Design the input flange that joins a propeller shaft to the pinion of a car's front axle drive. It carries 300 N m lasting and 700 N m peaks, both ways, at up to 6,000 rpm, in road spray outside and 130 °C oil inside. Distances start at the tail bearing's outer face, which the hub clamps.

- Pinion: 28.01 mm seat to 4 mm; spline from 16 to 41 mm, 26 teeth, module 1, 25 degrees, 27.4 mm outside.
- Nut: seats at 46 mm, 38 mm collar.
- Lip seal: 50 mm, between 31.5 and 39.5 mm; the housing ends at 40.
- Dust shield: grips a 58 mm diameter from 41.5 to 48 mm; 87 mm rim.
- Propeller shaft: face at 63 mm, 46 mm spigot 3 mm high, four bolts on a 76 mm circle, M10 or M8 by car.

No oil may creep out along the spline, and the joint must not rattle. 20,000 a year.

C45 suits this part because it forges well and its seal track can be induction hardened by itself. The blank is forged, turned, broached, drilled and tapped; the track is then ground and the flange painted.

The disc is 93 mm across and 15 mm thick, which gives M10 bolts 1.5 diameters of thread. Four M10 and four M8 holes alternate at 45 degrees on the 76 mm circle, so one flange serves all cars.

The spline's spaces are 0.02 mm narrower than the pinion's teeth, so it is pressed on and can't rattle. At 700 N m the teeth see about 55 MPa. A short land, 0.03 mm tight on the bearing seat, centres the hub.

Ahead of the spline, a gland 31.2 mm across and 2.7 mm wide squeezes a 28 x 2 O-ring by 20% and stops the oil. A cone leads the seal's lip onto the 50 mm track. The 44 mm recess clears the nut's collar.

CAD program (FreeCAD, mm):

```python
"""Flange. z runs along the pinion's axis toward the propeller shaft; the tail bearing's outer face, where the brief's distances start, is at z = 182."""

from math import acos, cos, degrees, pi, radians, sin, tan
import FreeCAD as App
import Part
from FreeCAD import Vector

TAIL_BEARING = 28, 58, 20.25, 19, 16, 20.5  # 322/28 B
SEAL = (50, 65, 8)
TAIL_R = TAIL_BEARING[0] / 2 + 0.005  # a light fit: the cone is pressed on, and the nut draws it the last of the way
TAIL_BACK = 182
NECK_X = 186.5
NUT_X = 228
SPLINE_R = 13.7
PINION_SPLINE = 26, 25  # teeth of module 1, and a pressure angle that the hob has
SPLINE_TIGHT = 0.02  # the flange's spaces are narrower than the pinion's teeth, and it is pressed on
FLANGE_X, FLANGE_BACK, FLANGE_D, FLANGE_PCD, FLANGE_BORE, PILOT_D, STEP_D, STEP_X = 245, 230, 93, 76, 24.4, 46, 58, 223.5
HUB_BORE = 2 * TAIL_R - 0.03  # a tight land centres the hub on the tail cone's seat
GLAND_D, GLAND_W, TRACK_X = 31.2, 2.7, 210  # an O-ring 28 x 2 keeps the oil from the spline
FLANGE_HOLES = [(10, 1.5, 70), (8, 1.25, 25)]  # thread, pitch, and the angle of the first of four
FLANGE_HUB = [(20, TAIL_BACK), (20, TRACK_X - 12), (SEAL[0] / 2, TRACK_X), (SEAL[0] / 2, STEP_X), (STEP_D / 2 - 1, STEP_X), (STEP_D / 2, STEP_X + 1),
              (STEP_D / 2, FLANGE_BACK), (44.5, FLANGE_BACK), (44.5, 234.5), (FLANGE_D / 2 - 0.5, 234.5), (FLANGE_D / 2, 235)]
FLANGE_RIM = [(FLANGE_D / 2, FLANGE_X - 0.8), (FLANGE_D / 2 - 0.8, FLANGE_X)]
FLANGE_RECESS = [(PILOT_D / 2 + 0.5, FLANGE_X), (PILOT_D / 2, FLANGE_X - 0.5), (PILOT_D / 2, 239), (22, 238), (22, NUT_X)]
FLANGE_GLAND = [(GLAND_D / 2 + 0.4, TAIL_BACK), (GLAND_D / 2, TAIL_BACK + 0.7), (GLAND_D / 2, TAIL_BACK + GLAND_W), (HUB_BORE / 2, TAIL_BACK + GLAND_W),
                (HUB_BORE / 2, NECK_X + 1), (FLANGE_BORE / 2, NECK_X + 1)]
ROUNDED = [(SEAL[0] / 2, STEP_X), (STEP_D / 2, FLANGE_BACK), (22, NUT_X)]  # radius and height of the filleted corners


def polar(r, angle):
    return r * cos(radians(angle)), r * sin(radians(angle))


def is_rounded(edge):
    if not isinstance(edge.Curve, Part.Circle):
        return False
    return any(abs(edge.Curve.Radius - r) < 0.01 and abs(edge.Curve.Center.z - z) < 0.01 for r, z in ROUNDED)


def spline(teeth, pressure, inner, outer, play):
    """The outline of an involute spline; play widens its teeth."""
    def half(r):
        angle = acos(min(1, teeth / 2 * cos(radians(pressure)) / r))
        return degrees((pi / 2 + play) / teeth + tan(radians(pressure)) - tan(angle) + angle) - pressure
    radii = [inner, teeth / 2, outer]
    return [polar(r, 360 * k / teeth + way * half(r)) for k in range(teeth) for way in (-1, 1) for r in radii[::-way]]


def polygon_face(points):
    return Part.Face(Part.makePolygon([*points, points[0]]))


FLANGE_SPLINE = spline(*PINION_SPLINE, FLANGE_BORE / 2 - 0.1, SPLINE_R + 0.2, -SPLINE_TIGHT)

profile = [*FLANGE_HUB, *FLANGE_RIM, *FLANGE_RECESS, (FLANGE_BORE / 2, NUT_X), *FLANGE_GLAND[::-1]]
flange = polygon_face([Vector(r, 0, z) for r, z in profile]).revolve(Vector(0, 0, 0), Vector(0, 0, 1), 360)
flange = flange.makeFillet(0.5, [edge for edge in flange.Edges if is_rounded(edge)])
flange = flange.cut(
    polygon_face([Vector(x, y, TAIL_BACK) for x, y in FLANGE_SPLINE]).extrude(Vector(0, 0, NUT_X - TAIL_BACK))
)
down = Vector(0, 0, -1)
for d, _, start in FLANGE_HOLES:
    for k in range(4):
        centre = Vector(*polar(FLANGE_PCD / 2, start + 90 * k), FLANGE_X)
        sink_r = (d + 1) / 2
        flange = flange.cut(Part.makeCylinder(d / 2, FLANGE_X - FLANGE_BACK, centre, down))
        flange = flange.cut(Part.makeCone(sink_r, 0, sink_r, centre, down))

result = flange
Part.show(result)
```
